Please design the outlet grille on the roof of a pool cleaner, 20,000 a year. The pump's jet, 19 m³/h, rises through it from a 76 mm hole. Take the pump's axis and the top of the two screw pads as datum. The pads are 9.6 mm across and lie 67 mm to each side along y, cored for 3.5 mm thread-forming screws. The grille sits in an oval well, 86.6 mm along x by 166.6 mm along y at pad height, widening slightly upward. The well's floor is 1.2 mm below the pads, and the pump's blades turn 13 mm below them. The arched roof around it stands 14 mm above the pads on the axis, 9 mm at x = ±43 and 12 mm at y = ±83, and the grille should continue that arch. A 12 mm test finger must not pass. Expect strong sun, chlorinated water and no load beyond the jet.

The grille must pass the jet, stop a 12 mm finger and finish the roof. I mould it in ASA, which stands the sun. The outside is an oval cap with a 2.5 mm skin, 1 mm proud of the roof. It clears the well by 0.34 mm a side at the foot and more above. Two mouldings this long can each stray by 0.2 mm or more, and the 0.68 mm over the length leaves room for 0.34 mm from each. A gap of 0.14 mm a side would leave only 0.28 mm, and some grilles would jam.

In the middle is a 70 mm bore with twelve radial spokes 2 mm wide, three rings 2 mm wide and 36, 49 and 62 mm across, and a small centre disc. No opening is wider than 5 mm. About 23 of the bore's 38 cm² stay open. The spokes are only 2.6 mm deep and follow the arch.

The 49 mm ring alone would leave openings of 10.5 mm. They would stop the 12 mm finger, but not a child's, which is 6 to 9 mm thick and would reach the pump's blades about 27 mm under the spokes' tops. The other two rings keep it out. They take 5 cm² of the opening, so the jet passes at 2.3 m/s instead of 1.9.

Two sunk pockets take the screws, with 2.5 mm floors that rest on the pads. Every opening faces up or down, so a two-part mould without slides makes it.

The part in FreeCAD (millimetres):

```python
"""Grille. Z is up and runs along the pump's axis; the tops of the screw pads lie at z = 251."""

import math

import FreeCAD as App
import Part
from FreeCAD import Vector

DRAFT = 0.7
SKIN = 2.5
SKIN_COVE = 1.2
CLEAR = {2.9: 3.3, 3.5: 3.9, 4.2: 4.6}
ROOF_MID = [(186, 70), (184, 95), (176, 126), (157, 169), (126, 211), (92, 240), (48, 259), (0, 265)]
ROOF_END = [(177, 70), (174, 95), (163, 126), (141, 167), (114, 204), (84, 230), (45, 248), (0, 253)]
ROOF_Y = 215
GRILLE_SIZE, GRILLE_FLOOR, GRILLE_BORE, GRILLE_SCREW_Y, GRILLE_SPOKES = (43, 83), 251, 70, 67, 12
# With these rings no opening is wider than 5, which keeps a child's finger from the pump's blades
GRILLE_RINGS, SPOKE_PROUD, SPOKE_DEPTH = (62, 49, 36), 1.6, 2.6


def discs(d, spots, a, b):
    """Round prisms from z = a to z = b; they narrow toward b by the draft."""
    height = abs(b - a)
    end = d / 2 - height * math.tan(math.radians(DRAFT))
    return [Part.makeCone(d / 2, end, height, Vector(x, y, a), Vector(0, 0, b - a)) for x, y in spots]


def arches():
    """Points and outward normals along the roof's two arches."""
    found = []
    for half in (ROOF_MID, ROOF_END):
        curve = Part.BSplineCurve()
        curve.interpolate([Vector(x, 0, z) for x, z in half + [(-x, z) for x, z in half[-2::-1]]])
        edge = curve.toShape()
        length = curve.length()
        stops = [curve.parameterAtDistance(length * k / 20, curve.FirstParameter) for k in range(21)]
        found.append([(edge.valueAt(u), edge.tangentAt(u).cross(Vector(0, -1, 0))) for u in stops])
    return found


def roof(inset):
    """All that lies under the roof."""
    mid, end = arches()
    wires = []
    for y in (-ROOF_Y, 0, ROOF_Y):
        share = (y / ROOF_Y) ** 2
        points = []
        for (p, n), (q, m) in zip(mid, end):
            points.append(p + (q - p) * share + Vector(0, y, 0) - (n + (m - n) * share) * inset)
        curve = Part.BSplineCurve()
        curve.interpolate(Points=points, Parameters=[float(k) for k in range(21)])
        wires.append(Part.Wire([curve.toShape(), Part.makeLine(points[-1], points[0])]))
    return Part.makeLoft(wires, True)


def oval(grow, lean=0.3):
    """The grille seen from above, as a prism that widens upward, or with a negative lean narrows upward."""
    a, b = (s + grow for s in GRILLE_SIZE)
    wires = []
    for z, more in ((240, -lean), (270, lean)):
        ellipse = Part.Ellipse(Vector(0, b + more, z), Vector(-a - more, 0, z), Vector(0, 0, z))
        wires.append(Part.Wire([ellipse.toShape()]))
    return Part.makeLoft(wires, True)


screws = [(0, GRILLE_SCREW_Y), (0, -GRILLE_SCREW_Y)]

# At its foot the cap clears the well by 0.34 a side
slab = Part.makeBox(1000, 1000, 280 - GRILLE_FLOOR, Vector(-500, -500, GRILLE_FLOOR))
grille = oval(-0.1, -0.3).common(roof(-1)).common(slab)
grille = grille.cut(oval(-2.4, -0.3).common(roof(1.5)))
under = roof(0.2)
posts = discs(GRILLE_BORE + 4.5, [(0, 0)], 268, GRILLE_FLOOR + 0.4) + discs(21, screws, 268, GRILLE_FLOOR)
grille = grille.multiFuse([p.common(under) for p in posts])

# The ceiling is bounded by the wall, the bore's collar and the two screw pads
ceiling = max(grille.Faces, key=lambda f: len(f.Wires))
grille = grille.makeFillet(SKIN_COVE, ceiling.Edges)

for tool in discs(GRILLE_BORE, [(0, 0)], GRILLE_FLOOR, 268) + discs(16.5, screws, 268, GRILLE_FLOOR + SKIN):
    grille = grille.cut(tool)
floor_edges = [e for e in grille.Edges if all(abs(v.Z - GRILLE_FLOOR - SKIN) < 0.01 for v in e.Vertexes)]
grille = grille.makeFillet(SKIN_COVE, floor_edges)
for x, y in screws:
    grille = grille.cut(Part.makeCylinder(CLEAR[3.5] / 2, 6, Vector(x, y, 249)))

base = Vector(0, 0, GRILLE_FLOOR)
bars = []
for d in GRILLE_RINGS:
    bars.append(Part.makeCylinder(d / 2, 20, base).cut(Part.makeCylinder(d / 2 - 2, 20, base)))
for i in range(GRILLE_SPOKES):
    bar = Part.makeBox(GRILLE_BORE / 2, 2, 20, Vector(0.5, -1, GRILLE_FLOOR))
    bars.append(bar.rotated(Vector(0, 0, 0), Vector(0, 0, 1), i * 360 / GRILLE_SPOKES))
spokes = Part.makeCylinder(4.5, 20, base).multiFuse(bars)
spokes = spokes.common(roof(-SPOKE_PROUD)).cut(roof(SPOKE_DEPTH - SPOKE_PROUD))

result = grille.fuse(spokes)
Part.show(result)
```
